On each side of a tracked robot, a drive motor slides along its side plate to tension a belt. An M4 x 25 set screw pushes it, and this part holds that screw. All positions are from the motor's axle.

- The screw lies level, 3 mm below the axle and 3 mm inside the plate's inner face. Its tip meets the motor's flange 18 mm ahead of the axle.
- The plate is 3 mm thick, with two holes countersunk for M3, 37 mm ahead of the axle and 9 and 18 mm below it.
- Thrust: 160 N, lasting.
- Room: a cross bar passes 1.5 mm above the axle's height, and the plate ends 24 mm below it.
- The same part should serve left and right. Two a year.

A piece of 10 mm square 6061 bar is enough: sawn 23 mm long, drilled, tapped and tumbled. It stands upright on the plate, from 1 mm above the axle's height to 22 mm below, inside the room given.

The jack's M4 thread goes right through the 10 mm width. It lies 3 mm from the face on the plate, because that is where the flange is. The thread is open at both ends, so the block fits either side of the robot.

Two M3 threads cross the block 9 mm apart, for screws from outside. The thrust acts 6 mm above the upper one, which therefore takes 160 x 15/9 = 267 N. That is about 60 MPa of shear in the screw's core. The threads are offset along the bar, with 2.5 mm of metal between the M4 and the nearer M3.

CAD program (FreeCAD, mm):

```python
"""Jack block. Square bar along y, which is upright as fitted; its top face lies on the side plate.

The origin is the block's middle: 37 ahead of the motor's axle, 10.5 below it and 5 inside the plate's inner face.
JACK_Y and REAR_IN count from the robot's middle, and heights from the ground, with the axle at 35.
"""

import FreeCAD as App
import Part
from FreeCAD import Vector

BAR = 10
JACK_Y = 104
JACK_Z = 32
JACK_BLOCK, JACK_SCREW_Z = (13, 36), (17, 26)  # heights of the block's two ends, and of the M3 screws that hold it
REAR_IN = 107  # inner faces of the side plates

middle = sum(JACK_BLOCK) / 2
length = JACK_BLOCK[1] - JACK_BLOCK[0]
block = Part.makeBox(BAR, length, BAR, Vector(-BAR / 2, -length / 2, -BAR / 2))
holes = [Part.makeCylinder(4 / 2, 2 * BAR, Vector(-BAR, JACK_Z - middle, JACK_Y - REAR_IN + BAR / 2), Vector(1, 0, 0))]
for z in JACK_SCREW_Z:
    holes.append(Part.makeCylinder(3 / 2, 2 * BAR, Vector(0, z - middle, -BAR)))

result = block.cut(holes)
Part.show(result)
```
